To close an actuator's rod and join it to a customer's 12 mm pin, we need 6,000 end pieces a year that stand 11,350 N of push or pull outdoors without letting water into the rod. The rod is a stainless tube, 28 mm outside and 24 mm inside, whose end face bears between 25 and 27.2 mm across; the pin axis lies 8.6 mm beyond that face, and the fork is 30 mm wide inside. Nothing may stand more than 15 mm beyond the pin axis, parts inside the rod come within 20 mm of its end, and the pin's direction can only be matched to the pin at the actuator's other end once everything else is assembled.

Because the eye must be aligned last, it can't screw home against a shoulder. A 23.9 mm shank slides into the rod instead and turns freely until the tube is crimped into a round groove, 1.65 mm deep, at any angle. At 24 mm it would have no clearance in the rod's 24 mm bore and could jam, so it is turned to 23.9 mm at most, and the rod's designer is asked to hold the bore to no less than 24 mm.

A push goes from the 28 mm head into the rod's end face: 11,350 / 90 mm² = 126 MPa. When pulled, the 3.8 mm land beyond the pin hole is sheared on both sides of the pin: 11,350 / 191 mm² = 59 MPa. That sum leaves out bending of the thin land, and the crimp isn't proven by it either, so both need a pull test.

The head ends 9.9 mm beyond the pin axis, and its 12.2 mm hole clears the pin.

Further down the 15 mm shank, a 21 mm groove holds an O-ring of 2 mm cord, squeezed by a quarter, which keeps water out behind the crimp.

Stainless 303 needs no coating outdoors and cuts freely, which suits a turned and cross-drilled piece.

CAD program (build123d, mm):

```python
"""Front adapter."""

from build123d import *

PIN_HOLE = 12.2
ROD_D = 28
ROD_BORE = 24
SHANK_D = ROD_BORE - 0.1  # at most: it must turn freely in the rod until it is crimped
HEAD_L, HEAD_PIN, SHANK_L = 18.5, 8.6, 15
CRIMP_Z, CRIMP_DEPTH, CRIMP_R = -4, 1.7, 4  # depth from the rod's bore
SHANK_GROOVE_D, SHANK_GROOVE_Z, SHANK_GROOVE_W = 21, -12.7, 2.7  # for a 21 x 2 O-ring
FRONT = [(22, -SHANK_L), (SHANK_D, 1 - SHANK_L), (SHANK_D, 0), (ROD_D - 0.8, 0), (ROD_D, 0.4),
         (ROD_D, HEAD_L - 1), (ROD_D - 2, HEAD_L)]


def half_section(outside, inside=()):
    """The face that revolves into a turned piece; both outlines run upward."""
    foot = [] if inside and inside[0][1] == outside[0][1] else [(0, outside[0][1])]
    head = [] if inside and inside[-1][1] == outside[-1][1] else [(0, outside[-1][1])]
    return ring_section([*foot, *outside, *head, *inside[::-1]])


def ring_section(points):
    with BuildSketch(Plane.XZ) as sketch:
        Polygon(*[(d / 2, z) for d, z in points], align=None)
    return sketch.sketch


def turned(outside, inside=()):
    with BuildPart() as piece:
        revolve(half_section(outside, inside), Axis.Z)
    return piece.part


def ring(bore, d, height):
    return turned([(d, 0), (d, height)], [(bore, 0), (bore, height)])


def crimp_groove(d, radius):
    with BuildPart() as groove:
        with Locations((0, 0, CRIMP_Z)):
            Torus(d / 2 - CRIMP_DEPTH + radius, radius)
    return groove.part


def eye(part, z):
    with BuildPart() as adapter:
        add(part)
        with Locations(Pos(Z=z) * Rot(X=90)):
            Hole(PIN_HOLE / 2)
    return adapter.part


with BuildPart() as adapter:
    add(eye(turned(FRONT), HEAD_PIN))
    add(crimp_groove(ROD_BORE, CRIMP_R), mode=Mode.SUBTRACT)
    add(Pos(Z=SHANK_GROOVE_Z) * ring(SHANK_GROOVE_D, ROD_D, SHANK_GROOVE_W), mode=Mode.SUBTRACT)

result = adapter.part
```
